This is the fixed part of an outer-rotor motor that hangs under a drone's arm. It holds the stator and both shaft bearings. Heights run down from the arm's underside, in mm.

- Arm: four M4 screws from above, on a 30 circle, at 45° to the arm.
- Stator: bore 17.06, from 9 to 23. Its copper reaches 2.2 beyond each end, outside a radius of 10.5.
- Three phase leads leave along the arm, midway between two screws, in a bundle 9 wide.
- Bearings: two, 6 × 13 × 5, at 2 to 7 and 19 to 24. The shaft's collar pushes up on the lower one. A wave washer, 12.8 across and 0.6 high when fitted, sits under the upper one and preloads the pair.
- Load: 42 N of thrust upward and 1.1 N·m of torque.
- Bearings must run in line at 8,500 rpm.
- 800 a year.

Both bearing seats and the stator's seat must share one axis, so the part is turned from 6061-T6 bar. Its cross-shaped flange is then milled.

The tube is 17 outside and 11.5 inside. The lower seat is 13.02, for a bearing bonded on a shoulder at 19; thrust passes through that shoulder into the arm. The upper seat is 13.01, so its bearing can slide as the wave washer pushes it; the washer rests on a shoulder at 7.6. The wall is 2 mm round the lower bearing and at least 3.5 round the upper one, and their centres are 17 apart.

A 20 mm hub carries the stator at 9, inside the copper's 10.5 radius. The flange is 6 thick, which leaves 0.8 to the copper and gives the M4 threads their depth. Its four lobes, 8 wide, end 4 beyond the screws' centres and leave the space between them open for the phase leads. At peak torque each screw takes 1.1/(4 × 0.015) = 18 N.

The model, in CadQuery:

```python
"""Motor base."""

import math
import cadquery as cq

M4 = 4
ARM_ANGLES = (-45, 45, 135, 225)
MOTOR_PCD = 30
BASE_T, BASE_HUB_D, BASE_LOBE_W = 6, 20, 8
BASE_D = MOTOR_PCD + BASE_LOBE_W
TUBE_D, TUBE_BORE, TUBE_END = 17, 11.5, 24
BEARING_D = 13
BEARING_W = 5
BEARING_Z = (2, TUBE_END - BEARING_W)
WAVE_SPRING = (12.8, 10.6, 0.6)  # outside, bore, fitted height; 1.3 free, it preloads the bearings with 15 N
UPPER_SEAT = BEARING_Z[0] + BEARING_W + WAVE_SPRING[2]
STATOR_Z = 9
FIXED_SEAT_D, FLOATING_SEAT_D = BEARING_D + 0.02, BEARING_D + 0.01  # the lower bearing is bonded on its shoulder; the upper one slides
EDGE = 0.3


def polar(r, angle, across=0):
    """The point r along a ray, and across to its left."""
    c, s = math.cos(math.radians(angle)), math.sin(math.radians(angle))
    return (r * c - across * s, r * s + across * c)


MOTOR_SCREWS = [polar(MOTOR_PCD / 2, a) for a in ARM_ANGLES]


def half_section(points):
    """The outline (radius, height) of a turned piece."""
    return cq.Workplane("XZ").polyline(points).close()


upper, lower, bore, tube = FLOATING_SEAT_D / 2, FIXED_SEAT_D / 2, TUBE_BORE / 2, TUBE_D / 2
cross = (
    cq.Workplane("XY")
    .circle(BASE_HUB_D / 2 + 1)
    .extrude(BASE_T)
    .union(cq.Workplane("XY").slot2D(BASE_D, BASE_LOBE_W, 45).extrude(BASE_T))
    .union(cq.Workplane("XY").slot2D(BASE_D, BASE_LOBE_W, -45).extrude(BASE_T))
    .edges("|Z")
    .filter(lambda e: math.hypot(e.Center().x, e.Center().y) < BASE_HUB_D / 2 + 2 and abs(e.Center().y) > 0.1)
    .fillet(3)
    .cut(cq.Workplane("XY").pushPoints(MOTOR_SCREWS).circle(M4 / 2).extrude(BASE_T))
)
hub = half_section([
    (0, BASE_T), (BASE_HUB_D / 2, BASE_T), (BASE_HUB_D / 2, STATOR_Z), (tube, STATOR_Z),
    (tube, TUBE_END - EDGE), (tube - EDGE, TUBE_END), (0, TUBE_END),
]).revolve(360, (0, 0, 0), (0, 1, 0))
seats = half_section([
    (0, 0), (upper + EDGE, 0), (upper, EDGE), (upper, UPPER_SEAT), (bore, UPPER_SEAT), (bore, BEARING_Z[1]),
    (lower, BEARING_Z[1]), (lower, TUBE_END - EDGE), (lower + EDGE, TUBE_END), (0, TUBE_END),
]).revolve(360, (0, 0, 0), (0, 1, 0))

result = cross.union(hub).cut(seats)
```
